Design the carrying hook for a work prosthesis, used for buckets, bags and ropes outdoors. It must accept handles up to 25 mm thick, take a pull of 500 N in line with its shank, and carry 100 N in any direction, including across its length when the forearm is level.

The hook stands in a steel shank with a coaxial blind hole, 6.1 mm in diameter and 16 mm deep. A 3 mm cross hole passes through the shank 11 mm below the hole's mouth. From that mouth the hook may reach 75 mm. A short prong of 6 mm steel rod will be joined to its straight part 35 mm above the mouth, on the side away from the opening. 200 hooks are made a year.

A 500 N pull acts 17.5 mm off the 6 mm rod's axis. On a section modulus of 21.2 mm³ its 8.75 Nm and the pull give 430 MPa. 100 N across the top of the bend, 59.5 mm above the shank, gives 280 MPa. Mild steel would yield. I use 42CrMo4 rod, bent and drilled soft, then hardened and tempered with the prong already welded on, and blackened.

One bend makes the shape: half a turn at 17.5 mm centreline radius, followed by a 10 mm straight tail. The opening is 35 - 6 = 29 mm, enough for a 25 mm handle, and the tail keeps the handle from rolling out. The hook's top stands 62.5 mm above the shank.

The foot fills the 16 mm hole, where it is bonded. A 3 mm cross hole, 5 mm from its end, takes a pin, so that the hook cannot turn or pull out if the bond fails. The ends are chamfered by 0.5 mm.

CAD program (CadQuery, mm):

```python
"""Hook. z runs along the shank from its far end, so the mouth of the shank's hole lies at z = 44; the hook opens toward +x."""

import cadquery as cq

EDGE = 0.5  # usual chamfer
HOOK_SHANK_L = 38
FERRULE_L = 6
ROD_D = 6
ROD_SEAT = 16
ROD_PIN_D = 3
HOOK_BEND_Z = 86
HOOK_R = 17.5
HOOK_TAIL = 10

ROD_START = HOOK_SHANK_L + FERRULE_L - ROD_SEAT
ROD_PIN_Z = ROD_START + 5

path = (
    cq.Workplane("XZ")
    .moveTo(0, ROD_START)
    .lineTo(0, HOOK_BEND_Z)
    .threePointArc((HOOK_R, HOOK_BEND_Z + HOOK_R), (2 * HOOK_R, HOOK_BEND_Z))
    .lineTo(2 * HOOK_R, HOOK_BEND_Z - HOOK_TAIL)
)
pin_hole = (
    cq.Workplane("XZ", origin=(0, 0, ROD_PIN_Z))
    .circle(ROD_PIN_D / 2)
    .extrude(ROD_D, both=True)
)

hook = (
    cq.Workplane("XY", origin=(0, 0, ROD_START))
    .circle(ROD_D / 2)
    .sweep(path)
    .faces("%PLANE")
    .edges()
    .chamfer(EDGE)
    .cut(pin_hole)
)

result = hook
```
